Where a drone's tail comes off for transport, each boom needs an inner sleeve that stays with the front half. Both halves are rectangular tube, 42 x 52 mm outside with 14 mm corners and a 1.3 mm wall. The front half ends at the datum; the rear half slides on from behind to within 0.5 mm of it. Two M4 thumb screws lock it by hand: one through the top 20 mm behind the datum, one through the inboard side 40 mm behind. Their threads must be in the sleeve. The joint carries about 25 N·m of bending from tail and pusher motor. Power leads and a connector 13 mm wide and 24 mm high run inside. Make 300 a year, for left and right booms.

Stress isn't the difficulty: a 39 x 49 mm box of 1.5 mm wall has roughly 3,000 mm³, so 25 N·m gives under 10 MPa. Looseness is. The sleeve needs 0.2 mm of play all round to slide by hand, and over a short overlap the tail would rattle.

So the piece is 130 mm long: 60 mm bonded into the front half and 70 mm standing out. The two thumb screws then draw the rear tube against the sleeve in height and in width, which takes up the play in both directions.

It is sawn from 6061-T6 box tube, with 12.5 mm corners that follow the boom's inside. The open middle leaves room for leads and connector. A 1.5 mm wall is too thin for a thread, so clinch nuts are pressed into 5.4 mm holes. There is one hole on top and one in each side, of which one stays empty, so the same piece fits both booms.

The model, in build123d:

```python
"""Boom coupler. Bonded into the boom; the tail boom slides over it. y runs forward along the boom's axis and z up; the datum, the front half's end, is y = -650."""

from build123d import *

boom_width, boom_height, boom_corner, boom_wall = 42, 52, 14, 1.3
boom_lock_y = -670
coupler_from, coupler_to, coupler_wall, side_lock_y = -590, -720, 1.5, -690
clinch_nuts = {3: (4.2, 6.3, 1.5), 4: (5.4, 7.9, 2)}  # hole, across, high
plug_inset = boom_wall + 0.2
plug_size = (boom_width - 2 * plug_inset, boom_height - 2 * plug_inset, boom_corner - plug_inset)  # what fits inside a boom
RIGHT = (1, 0, 0)


def seat(at, out):
    """Where a screw or fitting bears: its z points out of the work."""
    return Location(Plane(at, z_dir=out))


def across(place):
    """The same place on the sleeve's other side, mirrored in the YZ plane."""
    plane, flip = Plane(place), lambda v: Vector(-v.X, v.Y, v.Z)
    return Location(Plane(flip(plane.origin), x_dir=-flip(plane.x_dir), z_dir=flip(plane.z_dir)))


def drill(d, depth, *seats, lead=3):
    """Holes in the part that is being built, from lead above each seat to depth under it."""
    add([Solid.make_cylinder(d / 2, depth + lead, Plane(s * Pos(0, 0, -depth))) for s in seats], mode=Mode.SUBTRACT)


boom_locks = [Pos(0, boom_lock_y, boom_height / 2), seat((boom_width / 2, side_lock_y, 0), RIGHT)]  # of the left boom
coupler_nuts = [s * Pos(0, 0, -plug_inset - coupler_wall) * Rot(180, 0, 0) for s in boom_locks]

with BuildPart() as part:
    with BuildSketch(Plane.XZ.offset(-coupler_from)):
        RectangleRounded(*plug_size)
        offset(amount=-coupler_wall, mode=Mode.SUBTRACT)
    extrude(amount=coupler_from - coupler_to)
    drill(clinch_nuts[4][0], 3, *coupler_nuts, across(coupler_nuts[1]))

result = part.part
```
